Part: the link between the inner knee hinge of a leg brace and the thigh shell above it. One per brace, 100 a year.

Measure y upward from the hinge axis. The hinge has a pocket 16 mm wide and 5 deep, from its closed end at y 21 to its mouth at y 48, with 2 mm corner radii. It opens away from the leg. In its floor are two M5 threads, at y 29.5 and 41.5, for countersunk screws. Above the hinge lies a 3 mm plastic shell, flat and parallel to the pocket, on the side away from the leg. It is flat only up to about y 150, and then curves in toward the leg. It reaches to about y 250.

The outer side of the brace carries the knee's lock. This side sees 155 N along the leg, and 15 N m in the plane of walking if the hinge comes to its stop. Sweat gets everywhere, and every gram is carried all day.

Pocket and shell lie in one plane, so a straight piece of flat bar does it: 117 mm long and 5 thick, with its edges ground to 15.9 mm for the 16 mm pocket. It starts 2 mm short of the pocket's end, clear of the corner radii.

The worst section is at a countersunk M5 hole, with a modulus of 186 mm³. There 15 N m make 80 MPa. Titanium grade 2 yields at about 275, does not mind sweat and weighs little more than half as much as steel.

Above the hinge the bar is glued to the shell. Two M3 threads, 55 mm apart, back up the glue: 15,000 / 55 is 270 N on each screw. They go right through the bar, so the tap runs out freely.

The part in build123d (millimetres):

```python
"""Inner upper bar."""

from build123d import *

BAR_T = 5
BAR_EDGE = 0.5
BAR_BEND_R = 25
POCKET_L = 27
POCKET_R = 2
BAR_GROUND = 15.9  # the edges of a bar are ground to fit its pockets
BAR_HOLES = (8.5, 20.5)  # from the pocket's closed end
BAR_CLEAR = 5.3
BAR_SINK = 11.2
INNER_BAR_TOP = 140
BED = 0.2  # glue line between a shell and the metal that is screwed to it
WING_SCREW = 3
HINGE_Z = -118.5
HINGE_T = 10.5
HINGE_BAR_X = 4.5
HINGE_END = 48
HINGE_POCKET = HINGE_END - POCKET_L


def bar_holes(x, closed, way):
    return [(x, closed + way * along) for along in BAR_HOLES]


INNER_BAR_Z = HINGE_Z - HINGE_T + BAR_T / 2
INNER_UPPER_BAR = dict(x=-HINGE_BAR_X, line=[(HINGE_POCKET + POCKET_R, INNER_BAR_Z), (INNER_BAR_TOP, INNER_BAR_Z)],
                       screws=[(y, HINGE_Z - HINGE_T, -1) for _, y in bar_holes(0, HINGE_POCKET, 1)], leg=0, taps=(45, 100), edge=BAR_EDGE, bed=BED)


def screw_seats(bar):
    return [Plane((bar["x"], y, z), z_dir=(0, 0, way)).location for y, z, way in bar["screws"]]


def bar_line(bar):
    return [Vector(bar["x"], y, z) for y, z in bar["line"]]


def bar_frame(bar):
    """At the start of the leg that lies in the shell: y along it, z away from the wearer."""
    start, end = bar_line(bar)[bar["leg"] :][:2]
    across = (end - start).cross(Vector(0, 0, start.Z - HINGE_Z / 2))
    return Plane(start, x_dir=across, z_dir=across.cross(end - start)).location


bar = INNER_UPPER_BAR

points = bar_line(bar)
with BuildPart() as part:
    with BuildLine():
        FilletPolyline(*points, radius=BAR_BEND_R) if len(points) > 2 else Line(*points)
    with BuildSketch(Plane(points[0], x_dir=(1, 0, 0), z_dir=points[1] - points[0])):
        RectangleRounded(BAR_GROUND, BAR_T, bar["edge"])
    sweep()
    with Locations(*screw_seats(bar)):
        CounterSinkHole(BAR_CLEAR / 2, BAR_SINK / 2, depth=BAR_T + 1, counter_sink_angle=90)
    for along in bar["taps"]:
        with Locations(bar_frame(bar) * Pos(0, along)):
            Cylinder(WING_SCREW / 2, 2 * BAR_T, mode=Mode.SUBTRACT)

result = part.part
```
